The sides of a robot's hull are interrupted by a battery tub, and this piece carries their vertical shear across the gap: up to 9 kN, the push of one wheel at full bump. It stands between two 12 mm walls 332 mm apart, under a deck plate that is screwed down to it; electronics lie below, and nothing of the web may come lower than 263 mm under the deck. Cables and a mechanic's hands must pass through it, and the shop needs 80 a year.

A solid plate would carry the shear easily, but it would shut off the tub. So this is a frame: a 332 × 260 mm plate with a 250 × 178 mm window, which leaves about 40 mm all round.

The sill and the lintel then bend like short beams. If each takes 4.5 kN, the moment at the window's corner is 4.5 kN × 125 mm = 563 N m. On a 12 × 40 mm section that is 176 MPa, comfortable for 7075-T6. The corners have a 20 mm radius to keep the stress from peaking there.

The plate is 12 mm thick because everything fastens into its edges. Four M6 threads, 16 mm deep, enter each side and four the top. A 6 mm dowel in each side fixes the height and takes shear directly.

The blank is laser-cut with stock left on every edge, the window's too, and all of them are milled: the outer ones so that it fits squarely between the walls, the window's because a laser leaves fine cracks in 7075, and its corners are the most stressed. The edge holes follow in a jig.

The part in build123d (millimetres):

```python
"""Tub web."""

import math
from functools import cache
from build123d import *

PLATE, SKIN_PLATE = 12, 6
DECK_Z = 866
HULL_TOP = DECK_Z - SKIN_PLATE
TUB_Y = 178
TUB_IN = TUB_Y - PLATE
HULL_TAP = 16  # depth of the M6 threads in the plates' edges; the seams are closed with sealant
DOWELS = {4: (16, 10), 6: (24, 12), 8: (24, 14)}
TUB_WEB_LOW = 600
TUB_WEB_WINDOW = (250, 640, 818)
TUB_WEB_SCREW_Z, TUB_WEB_DOWEL_Z, TUB_WEB_TOP_Y = (618, 690, 770, 842), 730, (-120, -40, 40, 120)
PITCH = {3: 0.5, 4: 0.7, 5: 0.8, 6: 1, 8: 1.25, 10: 1.5, 12: 1.75, 16: 1.5, 20: 2.5, 25: 1.5, 40: 1.5}
TAP_DRILL = {3: 2.5, 4: 3.3, 5: 4.2, 6: 5, 8: 6.8, 10: 8.5, 12: 10.2, 16: 14.5, 20: 17.5, 25: 23.5}
SIDES = (1, -1)


def tan(degrees):
    return math.tan(math.radians(degrees))


def both(values):
    return [s * v for v in values for s in (-1, 1)]


def aim(at, out, across=None):
    return Plane(at, x_dir=across, z_dir=out).location


def outline(points):
    """A sketch through (x, y) or (x, y, corner radius)."""
    if sum(a[0] * b[1] - b[0] * a[1] for a, b in zip(points, [*points[1:], points[0]])) < 0:
        points = points[::-1]
    with BuildSketch() as sketch:
        Polygon(*[p[:2] for p in points], align=None)
        for radius in {p[2] for p in points if len(p) > 2}:
            fillet([sketch.vertices().sort_by_distance((*p[:2], 0))[0] for p in points if p[2:] == (radius,)], radius)
    return sketch.sketch


def turn(profile, mode=Mode.ADD):
    """Revolves (diameter, z) or (diameter, z, chamfer) about z."""
    points = []
    for before, p, after in zip([profile[-1], *profile], profile, [*profile[1:], profile[0]]):
        here = Vector(p[0] / 2, p[1])
        ends = [here + (Vector(q[0] / 2, q[1]) - here).normalized() * p[2] for q in (before, after)] if len(p) > 2 else [here]
        points += [(v.X, v.Y) for v in ends]
    revolve((Plane.XZ * outline(points)).faces(), Axis.Z, mode=mode)


@cache
def drill_room(d, depth, thread=0, thread_depth=0):
    with BuildPart() as room:
        mouth = [(thread, 0), (thread, -thread_depth), (d, -thread_depth)] if thread else [(d, 0)]
        turn([(0, 0), *mouth, (d, -depth), (0, -depth - d / 2 / tan(59))])
    return room.part


def drill_blind(points, d, depth, out=(0, 0, 1)):
    with Locations(*[aim(p, out) for p in points]):
        add(drill_room(d, depth), mode=Mode.SUBTRACT)


def tap(points, m, depth, out=(0, 0, 1)):
    """Blind threads, drilled three pitches deeper."""
    with Locations(*[aim(p, out) for p in points]):
        add(drill_room(TAP_DRILL[m], depth + 3 * PITCH[m], m, depth), mode=Mode.SUBTRACT)


def dowel_seats(points, d, out):
    """Blind and reamed; the dowel is pressed in."""
    drill_blind(points, d, DOWELS[d][1] + 2, out)


def block(x, y, z, mode=Mode.ADD):
    """A box between the given pairs."""
    with Locations((min(x), min(y), min(z))):
        Box(abs(x[1] - x[0]), abs(y[1] - y[0]), abs(z[1] - z[0]), align=Align.MIN, mode=mode)


@cache
def make_tub_web():
    """It carries the hull's shear past the battery tub; cables and hands pass through its window.

    Drawn lying flat: x runs from wall to wall, y is the height above the floor (the deck's underside is at 860) and z is the thickness.
    """
    wide, sill, lintel = TUB_WEB_WINDOW
    with BuildPart() as part:
        block(both([TUB_IN]), (TUB_WEB_LOW, HULL_TOP), (0, PLATE))
        with BuildSketch():
            with Locations((0, (sill + lintel) / 2)):
                RectangleRounded(wide, lintel - sill, 20)
        extrude(amount=PLATE, mode=Mode.SUBTRACT)
        tap([(y, HULL_TOP, PLATE / 2) for y in TUB_WEB_TOP_Y], 6, HULL_TAP, (0, 1, 0))
        for s in SIDES:
            tap([(s * TUB_IN, z, PLATE / 2) for z in TUB_WEB_SCREW_Z], 6, HULL_TAP, (s, 0, 0))
            dowel_seats([(s * TUB_IN, TUB_WEB_DOWEL_Z, PLATE / 2)], 6, (s, 0, 0))
    return part.part


result = make_tub_web()
```
